- Top panel of the hinged lid half that carries a novelty box's toggle switch. Black, in plain view.
- Datum: middle of the hinge edge, Y toward the free edge. The sides are at x ±53. The other lid half begins at y 72.4.
- Below it stand three skirts, 3 thick, flush with the outside. Each reaches up to the top face with two tabs 10 wide: at x ±10 on the hinge edge, and at y 26 and 46 on both sides. Midway between each pair, a skirt holds a nut for an M3 screw from above, 1.5 in from the edge.
- Toggle at (0, 57): threaded bush 6.35 across and 8.9 long, with two nuts 2 thick and a 0.5 lock washer.
- A motor-driven arm pushes the lever's tip with 3.2 N, 12 above the panel.
- One per box, 3,000 a year.

The toggle's bush limits the thickness. Two nuts and the washer take 4.5 of its 8.9 mm, so 4.4 is left for the panel. Sheet of 3 mm, at most 3.3 as delivered, fits with thread to spare. The push makes at most 3.2 × 12 = 38 N mm at the hole, which 3 mm acrylic carries easily.

I laser-cut the panel from black acrylic, whose surface needs no paint. The bush hole is 6.5, which leaves 0.15 of play.

The panel is 71.6 long, so a gap of 0.8 remains to the other half and the two can't catch as they move. Three edges have open notches 10.3 wide for the skirts' tabs, with a 3.2 screw notch between each pair. The screws pull the skirts up against the panel, and the tabs keep them from shifting sideways. The free edge is left plain.

The model, in FreeCAD:

```python
"""Lid top."""

import FreeCAD as App
import Part
from FreeCAD import Vector

SHEET = 3
LENGTH = 144
WIDTH = 106
SPLIT = 0.8  # gap between the shut lid halves
HALF_LENGTH = (LENGTH - SPLIT) / 2
TAB, TAB_PITCH = 10, 20
PLAY = 0.3  # of a tab in its notch
CHANNEL = 3.2
TOGGLE_Y, TOGGLE_HOLE = -15, 6.5


def tabs(width=TAB, pitch=TAB_PITCH):
    return [Part.makePlane(width, SHEET, Vector(x - width / 2, 0, 0)) for x in (-pitch / 2, pitch / 2)]


def screw_notch():
    r, y = CHANNEL / 2, SHEET / 2
    return Part.Face(Part.Wire([
        Part.LineSegment(Vector(r, -y, 0), Vector(r, y, 0)).toShape(),
        Part.Arc(Vector(r, y, 0), Vector(0, y + r, 0), Vector(-r, y, 0)).toShape(),
        Part.LineSegment(Vector(-r, y, 0), Vector(-r, -y, 0)).toShape(),
        Part.Arc(Vector(-r, -y, 0), Vector(0, -y - r, 0), Vector(r, -y, 0)).toShape(),
    ]))


def edge(x, y, inward):
    """A joint's place on a panel; inward is 0 for +Y, 90 for -X, 180 for -Y and 270 for +X."""
    return App.Placement(Vector(x, y, 0), App.Rotation(Vector(0, 0, 1), inward))


def top_outline():
    """A lid half from above, with its hinge end on the X axis."""
    panel = Part.makePlane(WIDTH, HALF_LENGTH, Vector(-WIDTH / 2, 0, 0))
    notches = []
    for place in (edge(0, 0, 0), edge(WIDTH / 2, LENGTH / 4, 90), edge(-WIDTH / 2, LENGTH / 4, 270)):
        for notch in tabs(TAB + PLAY) + [screw_notch()]:
            notches.append(notch.transformed(place.toMatrix()))
    return panel.cut(notches).Faces[0]


top = top_outline().extrude(Vector(0, 0, SHEET))
top = top.cut(Part.makeCylinder(TOGGLE_HOLE / 2, SHEET + 2, Vector(0, LENGTH / 2 + TOGGLE_Y, -1)))

result = top
Part.show(result)
```
